- Makes a thread for the hand knob that clamps a telescopic arm.
- Datum: the outer face of the arm's outer tube, a 40 x 40 steel tube with 3 mm walls and a 9 mm hole at the knob's place.
- Knob: M8 stud, 20 long below its hub. The stud's tip must press on the inner tube, whose face lies 5 inside the datum, before the hub touches anything.
- Load: a hand turns the knob with about 5 N m, so the stud pushes with about 3 kN.
- Used several times a day and wiped with disinfectant.
- 150 a year.

The tube's own 3 mm wall would hold little more than two turns of an M8 thread, too few for 3 kN several times a day. The boss adds 12 mm of length, about nine turns. It can't be much longer: of the stud's 20 mm, 5 lie inside the tube, so 15 are left. At 12, the hub stops 3 mm short when the tip touches, and that is room to tighten.

It is turned from S355 bar, 20 mm across, and tapped through. That diameter covers the 9 mm hole and leaves flat tube all round for the weld. Both ends have 0.5 chamfers, so it can be welded either way round and the stud starts easily. It is powder-coated with the tube, with a plug in the thread: a coat on its flanks would jam the stud.

The part in build123d (millimetres):

```python
"""Clamp boss."""

from build123d import *

def turned(profile, mode=Mode.ADD):
    """Revolves (radius, z) points about z; a third number is the radius of an arc that ends at that point."""
    with BuildSketch(Plane.XZ) as section:
        with BuildLine():
            for a, b in zip(profile, profile[1:] + profile[:1]):
                RadiusArc(a[:2], b[:2], b[2]) if len(b) > 2 else Line(a[:2], b)
        make_face()
    revolve(section.sketch, Axis.Z, mode=mode)


def sleeve(bore, outside, length, edge=0.5):
    """The profile of a plain sleeve with chamfered edges."""
    a, b = bore / 2, outside / 2
    return [(a + edge, 0), (b - edge, 0), (b, edge), (b, length - edge), (b - edge, length), (a + edge, length), (a, length - edge), (a, edge)]


CLAMP_BOSS = sleeve(8, 20, 12)

with BuildPart() as boss:
    turned(CLAMP_BOSS)

result = boss.part
```
